Floor and rear wall of a wide file drawer. Files usually hang above it, but 40 kg of paper may also stand on the floor. Datum: the rear face of the drawer's front panel, and the top of the ledges that carry the floor.

- Side walls: inner faces 820 mm apart, each with a ledge about 19 mm wide along its foot.
- At the rear, flanges on the side walls have their front faces 408.8 mm back and reach 147 mm up.
- The front panel has three 4.3 mm rivet holes, in the middle and 228 mm either side, 11.2 mm up.
- Load: 400 N spread over the floor; sag no more than 4 mm.
- The rear wall keeps paper in and is at least 120 mm high. Hands reach over it.
- At most 10 mm may hang below the ledges, above the next drawer's files.
- 60,000 a year, painted.

Floor and rear wall are one folded sheet of 0.8 mm DC01, 817.6 mm wide, which saves the joint at the rear. A flange at the front is riveted to the panel, so the floor is held on all four edges.

A flat floor is too weak. A strip 76 mm wide carries 40 N over 408 mm, or 2040 N mm; on 8.1 mm³ that is 252 MPa. Ten beads, one per strip, run front to back. They are 25 mm wide at the bottom and 2.4 mm deep, three thicknesses, and bring an estimated 50 MPa and 2 mm of sag. Pressed downward, they leave the floor level for paper and stay well within the 10 mm below.

The beads stop about 14 mm short of the folds. The same press tool strikes all ten in a power press, one after another, as the flat sheet is shifted by 76 mm between strokes, so no die as large as the floor is needed. At 380 mm the tool is too long for a turret press, whose largest stations take about 114 mm.

The rear wall rises 149 mm and ends in a hem, a round edge for hands. It is spot welded to the side walls' flanges.

CAD program (CadQuery, mm):

```python
"""Drawer pan.

x = 0 in the middle, y = 0 on the face of the drawer's front, z = 0 at the front's lower edge.
The brief's datum lies at y = 28.8, z = 10.8.
"""

import cadquery as cq

PANEL_T = 0.8
RELIEF = 2.5  # thicknesses by which a flange stops short of a corner
HEM = 7
RIVET_HOLE = 4.3
FRONT_T = 28
SLIDE_SPACE = 13.2  # 13.06 once coated: the middle of the standard side space of 12.7 to 13.5, over which a slide floats
SLIDE_X = 424
BODY_X, BODY_Y = SLIDE_X - SLIDE_SPACE, FRONT_T + PANEL_T
BODY_Z = 10
BODY_DEPTH = 408
BODY_FLANGE = 20
BACK_TOP = 160
BODY_END = BODY_Y + BODY_DEPTH + 2 * PANEL_T
FLOOR_RIVETS = [(x, BODY_Z + 12) for x in (-228, 0, 228)]  # these hang the floor's front flange on the front panel
BEADS, BEAD_PITCH, BEAD_L, BEAD_W, BEAD_H = 10, 76, 375, 25, 2.4  # pressed down into the floor


def beads(z):
    """Tapered slots that go down from height z."""
    return (
        cq.Workplane("XY", origin=(0, (BODY_Y + rear) / 2, z))
        .rarray(BEAD_PITCH, 1, BEADS, 1)
        .slot2D(BEAD_L + 2 * BEAD_H, BEAD_W + 2 * BEAD_H, 90)
        .extrude(-BEAD_H, taper=45)
    )


t, floor, rear = PANEL_T, BODY_Z + PANEL_T, BODY_END - PANEL_T

# section of the folded sheet: up the outside to the open hem, back along the inside
pan = (
    cq.Workplane("YZ")
    .moveTo(BODY_Y, BODY_Z + BODY_FLANGE)
    .vLineTo(floor + 2 * t)
    .tangentArcPoint((2 * t, -2 * t))
    .hLineTo(rear - 2 * t)
    .tangentArcPoint((2 * t, 2 * t))
    .vLineTo(BACK_TOP - 1.5 * t)
    .tangentArcPoint((-3 * t, 0))
    .vLineTo(BACK_TOP - HEM)
    .hLine(t)
    .vLineTo(BACK_TOP - 1.5 * t)
    .tangentArcPoint((t, 0))
    .vLineTo(floor + 2 * t)
    .tangentArcPoint((-t, -t))
    .hLineTo(BODY_Y + 2 * t)
    .tangentArcPoint((-t, t))
    .vLineTo(BODY_Z + BODY_FLANGE)
    .close()
    .extrude(BODY_X - RELIEF * t, both=True)
)

pan = pan.union(beads(floor)).cut(beads(floor + t))

rivet_holes = (
    cq.Workplane("XZ", origin=(0, BODY_Y, 0))
    .pushPoints(FLOOR_RIVETS)
    .circle(RIVET_HOLE / 2)
    .extrude(-t)
)

result = pan.cut(rivet_holes)
```
